Two of these guide a vertical 16 mm aluminium tube that raises and lowers a soil probe at up to 98 mm/s. The tube has fine teeth along a flat 1 mm deep on one side, and they pass through the guides. Each guide sits in one end of a 20 mm H7 bore through a block 134.5 mm long. Measured from the block's end face, the neighbouring part leaves a recess at least 24 mm in diameter and 4 mm deep outside it. If the probe meets a stone off-centre, each guide takes about 30 N sideways. Dust and damp reach them, oil would collect soil, and the probe's tip hangs up to 640 mm below the lower guide, so play matters. The machine is a one-off: two pieces a year.

Dry running in dust points to acetal, turned from bar. The load is small: 30 N over 16 x 23.9 mm is 0.08 MPa.

The body is 20.08 mm in diameter and 20 mm long, a light press in the H7 bore. A 3.9 mm flange of 23.95 mm sits in the recess, so the neighbouring part traps the bush even if the plastic relaxes and the press loosens. The flange also lengthens the guide to 23.9 mm. At 4 mm it would fill a 4 mm recess with no room to spare, and any excess thickness would hold the neighbouring part off the block. At 3.9 mm it leaves 0.1 mm.

I ream the bore to 16.2 mm before fitting. Pressing closes it by about 0.08 mm, and warmth and damp may take another 0.04 mm, which leaves at least 0.08 mm to slide. A tighter bore could seize on a wet, warm day. At 0.12 mm of play the lowered tip can swing about 0.6 mm either way, and I accept that. A 0.5 mm chamfer at the bore's inner mouth leads the toothed tube into the second guide.

The part in build123d (millimetres):

```python
"""Lift bush."""

from dataclasses import dataclass
from build123d import *

Z = Vector(0, 0, 1)
LEAD_IN = 0.5
PLASTIC_PRESS = 0.08
SLIP = 0.05
PLASTIC_PLAY = 0.2  # in an acetal bush on drawn stock: the press takes 0.08 of it, warmth and damp 0.04
DRILL_POINT = 0.3  # height of a 118 degree point, in diameters


@dataclass(frozen=True)
class Bore:
    """A hole that starts at a face and runs along a direction. kind: drilled, flat (bottom), reamed or tapped."""
    kind: str
    at: Vector
    along: Vector
    d: float
    depth: float
    through: bool = False
    pitch: float = 0
    sink: float = 0
    seat: tuple = ()
    flat_end: bool = False

    @property
    def core(self):
        return round((self.d - self.pitch) * 20) / 20

    @property
    def drill_depth(self):
        if self.through or self.kind in ("drilled", "flat"):
            return self.depth
        return self.depth + (2 * self.pitch if self.pitch else 0 if self.flat_end else 1)


def reamed(at, along, d, depth, through=True, lead=LEAD_IN, **more):
    return Bore("reamed", Vector(at), along, d, depth, through, sink=d + 2 * lead if lead else 0, **more)


def bore(holes, above=0.0):
    """Cuts the holes out of the part that is being built."""
    tools = []
    for h in holes:
        side = [(h.d, 0)]
        if h.seat:
            side = [(h.seat[0], 0), h.seat, (h.d, h.seat[1])]
        elif h.sink:
            side = [(h.sink, 0), (h.d, (h.sink - h.d) / 2)]
        side.append((h.d, h.depth))
        if h.pitch and not h.through:
            side.append((h.core, h.depth))
        last = side[-1][0]
        if h.drill_depth > h.depth:
            side.append((last, h.drill_depth))
        tip = h.drill_depth + (0 if h.through or h.flat_end else DRILL_POINT * last)
        mouth = [(0, -above), (side[0][0], -above)] if above else [(0, 0)]
        half = Face(Wire.make_polygon([(d / 2, 0, z) for d, z in mouth + side + [(0, tip)]]))
        tools.append(Plane(h.at, z_dir=h.along) * Solid.revolve(half, 360, Axis.Z))
    add(tools, mode=Mode.SUBTRACT)


def stepped(steps, start=0.0, edge=LEAD_IN):
    """(diameter, z) along a turned piece of (diameter, length) steps. Outer corners are chamfered, except beside a thread relief."""
    ds, points, z = [0, *(d for d, _ in steps), 0], [], start
    relief = lambda i: 0 < i < len(ds) - 1 and ds[i - 1] > ds[i] < ds[i + 1]
    for i, (d, length) in enumerate(steps, 1):
        c = [0 if ds[j] > d or relief(j) and ds[2 * j - i] > d else min(edge, (d - ds[j]) / 4, length / 4) for j in (i - 1, i + 1)]
        points += [(d - 2 * c[0], z), (d, z + c[0])] if c[0] else [(d, z)]
        z += length
        points += [(d, z - c[1]), (d - 2 * c[1], z)] if c[1] else [(d, z)]
    return points


def shape(plane, corners):
    """A closed outline; a corner (u, v, r) is rounded."""
    points = [c[:2] for c in corners]
    if sum(a[0] * b[1] - b[0] * a[1] for a, b in zip(points, points[1:] + points[:1])) < 0:
        points.reverse()
    with BuildSketch(plane) as sketch:
        Polygon(*points, align=None)
        for u, v, r in (c for c in corners if len(c) == 3):
            fillet(sketch.vertices().sort_by_distance((u, v, 0))[0], r)
    return sketch.sketch


def half_section(outline, inside=0):
    """The section of a turned piece from its (diameter, z) outline and its plain bore."""
    ends = [(inside, outline[-1][1]), (inside, outline[0][1])]
    return shape(Plane.XZ, [(d / 2, z) for d, z in outline + [e for e in ends if e not in outline]])


COLUMN_D = 16
Z_BUSH_D, Z_BUSH_L, Z_FLANGE_D, Z_FLANGE_T = 20, 20, 24, 3.9  # the neighbouring part at the block's end traps the flange in a recess 4 deep
Z_BUSH_OUTLINE = stepped([(Z_FLANGE_D - SLIP, Z_FLANGE_T), (Z_BUSH_D + PLASTIC_PRESS, Z_BUSH_L)], -Z_FLANGE_T)
Z_BUSH_HOLES = [reamed((0, 0, Z_BUSH_L), -Z, COLUMN_D + PLASTIC_PLAY, Z_BUSH_L + Z_FLANGE_T)]

with BuildPart() as part:
    revolve(half_section(Z_BUSH_OUTLINE), Axis.Z)
    bore(Z_BUSH_HOLES)

result = part.part
```
